- Holds a 5 inch touch screen up against the underside of a deck, behind a window. 400 a year.
- Datum: middle of the screen. The module is 121 × 76 mm.
- Its rear board, 96 × 54 mm, stands 4 mm proud of the module's back. Plugs stand another 6 mm beyond that and must stay reachable.
- Four M3 standoffs hang from the deck on 70 × 90 mm, the 90 along the screen's short side. Their ends lie 3.3 mm beyond the module's back.
- A foam ring, 5 mm thick when free, goes between module and clamp around the board.
- Load: taps from finger and stylus.
- Room: 135 mm across the long side.
- Indoors, inside a closed base.

The standoffs set the distance, so the clamp can be a flat plate: screwed home, it squeezes the 5 mm foam to 3.3 mm, and no one has to judge the pressure on the glass.

I cut it by laser from 1.21 mm stainless 304 and tumble it. There is no bend and no tool to pay for. It is 121 mm wide, like the module, and 102 mm the other way, which puts 6 mm of metal beyond each screw's centre.

The opening is 100 × 58 mm. That leaves 2 mm around the rear board and keeps both plugs free. The frame beside it is 10.5 mm wide at the short sides and 22 mm at the long ones, so the foam is backed all round. The 3.4 mm holes take up small errors between the four standoffs.

The model, in build123d:

```python
"""Screen clamp."""

from math import hypot
from build123d import *

SKIN = 1.21
CLEAR = {3: 3.4, 4: 4.5, 5: 5.5}  # ISO 273, medium


def grid(wide, deep, x=0, y=0):
    """The four corners of a hole pattern."""
    return [(x + i * wide / 2, y + j * deep / 2) for i in (-1, 1) for j in (-1, 1)]


SCREEN = (121, 76)
SCREEN_BACK = (100, 58)
SCREEN_HOLES = (70, 90)


def outline(*corners):
    """A polygon of corners (u, v) or (u, v, radius)."""
    with BuildSketch() as shape:
        Polygon(*[c[:2] for c in corners], align=None)
        for u, v, radius in (c for c in corners if len(c) > 2):
            fillet(min(shape.vertices(), key=lambda p: hypot(p.X - u, p.Y - v)), radius)
    return shape.sketch


def panel(u0, u1, v0, v1, r=0):
    """A rectangle by its edges."""
    return outline(*[(u, v, r) if r else (u, v) for u, v in ((u0, v0), (u1, v0), (u1, v1), (u0, v1))])


def centred(wide, high, r=0, u=0, v=0):
    """A rectangle by its middle."""
    return panel(u - wide / 2, u + wide / 2, v - high / 2, v + high / 2, r)


def circles(d, places=((0, 0),)):
    with BuildSketch() as shape:
        with Locations(*places):
            Circle(d / 2)
    return shape.sketch


with BuildPart() as clamp:
    extrude(centred(SCREEN[0], SCREEN_HOLES[1] + 12, 4), SKIN)
    extrude(centred(*SCREEN_BACK, 3), SKIN, mode=Mode.SUBTRACT)
    extrude(circles(CLEAR[3], grid(*SCREEN_HOLES)), SKIN, mode=Mode.SUBTRACT)

result = clamp.part
```
